Design the fixed inner length of the right tail fin; 30 a year. It carries the servo that moves the ruddervator behind it.

Datum: the hinge line at the inboard end, in the fin's mid-plane. The hinge sweeps aft 30°. The inboard face meets a section 380 mm long and 36 thick, its nose 260 ahead. The outboard face, 203 farther out, meets one 291 long and 28 thick, its nose 77 ahead. Two 12 mm spar tubes run parallel to the hinge, 27 and 125 ahead. The ruddervator's nose radius falls from 10.5 to 8.6.

The servo case is 40 × 20 × 36 with 2.5 mm ears. Its shaft is parallel to the hinge, 77.8 ahead and 6 below, and 10 from the case's front end. The ears span 56; their inboard faces lie 111.5 along the hinge, 26 from the case's inboard end. A 35 mm arm swings below the shaft, 125 along. The ruddervator's 3 mm horn swings below the hinge, 125 along it. The lead enters from inboard, 56 ahead. A 70 × 66 plate closes the underside, centred 107 along and 68 ahead, with screws 58 apart. Link force peaks at 129 N; air pressure is 1 kPa, outdoors.

A tapered aerofoil with slanted bores and a servo pocket would need a mould with several cores. For 30 a year I print it in PA12 powder.

It is a hollow shell with a 1.2 mm wall, 0.9 at the swept nose, and 3 mm end ribs, which give the joints flat faces to glue. The spar bores are 12.3 mm, leaving 0.15 mm a side for glue. The rear edge is a cove 1.2 mm clear of the ruddervator's nose, tapering with it.

The servo sits in a solid block with a flat underside 16.1 mm below the mid-plane, just past the case's lower side at 16. The pocket has 0.2 mm of play and a slot for the ears, so the ears take the servo's push along its shaft. The plate holds it in, and no servo screws are needed. The plate's screws cut into 2.3 mm pilot holes. A 12 mm hole in the end rib and a 6 mm slot in the block bring the lead into the pocket, and another 6 mm slot gives the 3 mm horn room to swing.

The servo goes in from below with 0.2 mm behind its case, so its 3.5 mm lead couldn't follow it up to a closed hole. The lead's slot is therefore open down to the block's underside, and the plate then shuts it. A 2 mm lip at its inboard end fills the step between skin and plate.

The block's top lies 5 to 8 mm short of the upper skin, and the lower one alone couldn't hold it. The link pulls 27 mm below that skin: 129 N × 27 mm = 3.5 N m, or 53 N up and down at edges 66 mm apart. The 20 mm strip of skin behind the block would give by about 2 mm at some 32 MPa, to and fro, where PA12 breaks at about 45. That is too weak and too soft for a control surface, so two ribs, 6 mm thick and 52 long, tie the block to the upper skin. The skins, 28 mm apart, then take the moment edge-on: 3.5 N m / 28 mm = 125 N in the upper one, and 125 + 129 = 254 N in the lower. Even if all of that went to the nearer end rib, about 45 mm away, through 66 × 1.2 mm of skin, it would make 3.2 MPa. With a shear modulus near 600 MPa, the skin would give by 0.24 mm.

CAD program (CadQuery, mm):

```python
"""Right fin root. x runs out along the fin, y forward, z toward its upper face; the brief's datum lies at (197, -715, 0)."""

import math
import cadquery as cq

X, Z = cq.Vector(1, 0, 0), cq.Vector(0, 0, 1)
BOND = 0.1  # gap between the servo's case and the plate
REAR_TUBE = (12, 10.2)  # the spar tubes' outside and bore
LINK_L = 78
SERVO = (40, 20, 36)  # standard case: length, width, height
SERVO_NOSE, SERVO_DEPTH, SERVO_EAR = 10, 26, 2.5
SERVO_HOLES = (-14, 34)  # 48 apart, from the shaft
ARM_Z = 13.5
FIN_CUTS = (197, 400, 570, 723)  # root, two joints, tip
FIN_WALL, FIN_RIB = 1.2, 3
FIN_LEAD = (-455, -928)  # root, tip
FIN_TRAIL = (-835, -1077)  # root, tip
FIN_THICK = (36, 16)  # root, tip
FIN_HINGE_Y, HINGE_SWEEP = -715, 30
RUDDER_R = (10.5, 5.6)  # nose radius at root and tip
TAIL_HORN = 125  # along the hinge
TAIL_SERVO_DROP = 6
TAIL_WAY = (56, 12)  # the servo lead: ahead of the hinge, diameter
FIN_SPARS = [(27, -75, 500), (125, -105, 215)]  # ahead of the hinge, from, to
FIN_ROD = (-20, 590)  # from, to
COVER = (70, 66)  # length, width
COVER_AT = (-18, 68)
COVER_SCREWS = (-29, 29)
FIN_HINGE = cq.Location((FIN_CUTS[0], FIN_HINGE_Y, 0), (0, 0, -HINGE_SWEEP))  # x along the hinge, y forward
FAR = 2000


def block(place=cq.Location(), x=(-FAR, FAR), y=(-FAR, FAR), z=(-FAR, FAR)):
    (x0, x1), (y0, y1), (z0, z1) = sorted(x), sorted(y), sorted(z)
    return (
        cq.Workplane(cq.Plane(place))
        .workplane(offset=z0)
        .moveTo((x0 + x1) / 2, (y0 + y1) / 2)
        .rect(x1 - x0, y1 - y0)
        .extrude(z1 - z0)
    )


def between(pair, ends, at):
    return pair[0] + (pair[1] - pair[0]) * (at - ends[0]) / (ends[1] - ends[0])


def foil(lead, trail, thick, inset=0):
    """A NACA four-digit section in the x-y plane, its nose toward +x; inset: the inside of a skin that thick."""
    def point(q):
        t = q * q
        half = 5 * thick * (0.2969 * abs(q) - 0.126 * t - 0.3516 * t ** 2 + 0.2843 * t ** 3 - 0.1015 * t ** 4) + 0.4 * t
        return cq.Vector(lead + (trail - lead) * t, half * math.copysign(1, q), 0)

    last = 0.93 if inset else 1
    points = [
        point(q) + Z.cross((point(q + 1e-4) - point(q - 1e-4)).normalized()) * inset
        for q in (last * k / 14 for k in range(-14, 15))
    ]
    return cq.Wire.assembleEdges([
        cq.Edge.makeSpline(points, parameters=[float(i) for i in range(len(points))]),
        cq.Edge.makeLine(points[-1], points[0]),
    ])


def fin_foil(s, inset=0):
    lengthwise = cq.Plane(origin=(s, 0, 0), xDir=(0, 1, 0), normal=(1, 0, 0))
    sizes = [between(pair, (FIN_CUTS[0], FIN_CUTS[-1]), s) for pair in (FIN_LEAD, FIN_TRAIL, FIN_THICK)]
    return foil(*sizes, inset).moved(cq.Location(lengthwise))


def fin(inset=0):
    sections = [fin_foil(s, inset) for s in (FIN_CUTS[0] - 10, FIN_CUTS[-1] + 10)]
    return cq.Workplane(obj=cq.Solid.makeLoft(sections, True))


def on_hinge(ahead, start, end, d):
    """A rod parallel to the ruddervator's hinge."""
    return cq.Solid.makeCylinder(d / 2, end - start, cq.Vector(start, ahead, 0), X).moved(FIN_HINGE)


def nose_radius(along):
    return between(RUDDER_R, (0, FIN_ROD[1]), along)


SERVO_Y = math.sqrt(LINK_L ** 2 - TAIL_SERVO_DROP ** 2)
COVER_Z = -TAIL_SERVO_DROP - SERVO[1] / 2 - BOND
COVER_PLACE = FIN_HINGE * cq.Location((TAIL_HORN + COVER_AT[0], COVER_AT[1], COVER_Z))


def fin_section(k):
    """A hollow length of the fixed fin between two end ribs, with the cove for the ruddervator."""
    start, end = FIN_CUTS[k:k + 2]
    cove = cq.Solid.makeCone(
        nose_radius(-20) + 1.2, nose_radius(FIN_ROD[1] + 30) + 1.2, FIN_ROD[1] + 50, cq.Vector(-20, 0, 0), X
    ).moved(FIN_HINGE)
    hollow = (
        fin(FIN_WALL)
        .intersect(block(x=(start + FIN_RIB, end - FIN_RIB)))
        .intersect(block(FIN_HINGE, y=(15, FAR)))
    )
    part = (
        fin()
        .intersect(block(x=(start, end)))
        .cut(block(FIN_HINGE, y=(-FAR, 3)))
        .cut(cove)
        .cut(hollow)
    )
    for ahead, a, b in FIN_SPARS:
        part = part.cut(on_hinge(ahead, a, b + 1, REAR_TUBE[0] + 0.3))
    return part.cut(on_hinge(TAIL_WAY[0], -FAR / 10, 400, TAIL_WAY[1]))


def make_right_fin_root():
    servo = FIN_HINGE * cq.Location((TAIL_HORN - ARM_Z, SERVO_Y, -TAIL_SERVO_DROP))
    case, play = (SERVO_NOSE - SERVO[0] - 0.2, SERVO_NOSE + 0.2), 0.2

    # the servo's seat
    seat = cq.Workplane(cq.Plane(COVER_PLACE)).rect(*COVER).extrude(SERVO[1] + 2.5).edges("|Z").fillet(14)
    root = fin_section(0).union(seat)

    # ribs to the upper skin
    for x in COVER_SCREWS:
        root = root.union(fin(FIN_WALL / 2).intersect(block(COVER_PLACE, (x - 3, x + 3), (-26, 26), (SERVO[1], FAR))))

    top = SERVO[1] / 2 + play
    root = (
        root
        .cut(block(servo, (-SERVO_DEPTH - play, SERVO[2] - SERVO_DEPTH + play), case, (-30, top)))
        .cut(block(servo, (-play, SERVO_EAR + play), (-SERVO_HOLES[1] - 4.4, -SERVO_HOLES[0] + 4.4), (-30, top)))
        .cut(block(servo, (0, ARM_Z + 3.5), (-13, 13), (-30, 7)))
    )

    # the lead's slot, open below but for a lip at its inboard end
    for start, foot in ((70, -12), (74, -30)):
        root = root.cut(block(FIN_HINGE, (start, TAIL_HORN - ARM_Z), (TAIL_WAY[0] - 3, TAIL_WAY[0] + 3), (foot, 3)))

    screws = cq.Workplane(cq.Plane(COVER_PLACE)).pushPoints([(x, 0) for x in COVER_SCREWS]).circle(2.3 / 2).extrude(10)
    return (
        root
        .cut(screws)
        .cut(block(FIN_HINGE, (TAIL_HORN - 3, TAIL_HORN + 3), (0, 15), (-30, 0)))  # the horn swings in here
    )


result = make_right_fin_root()
```
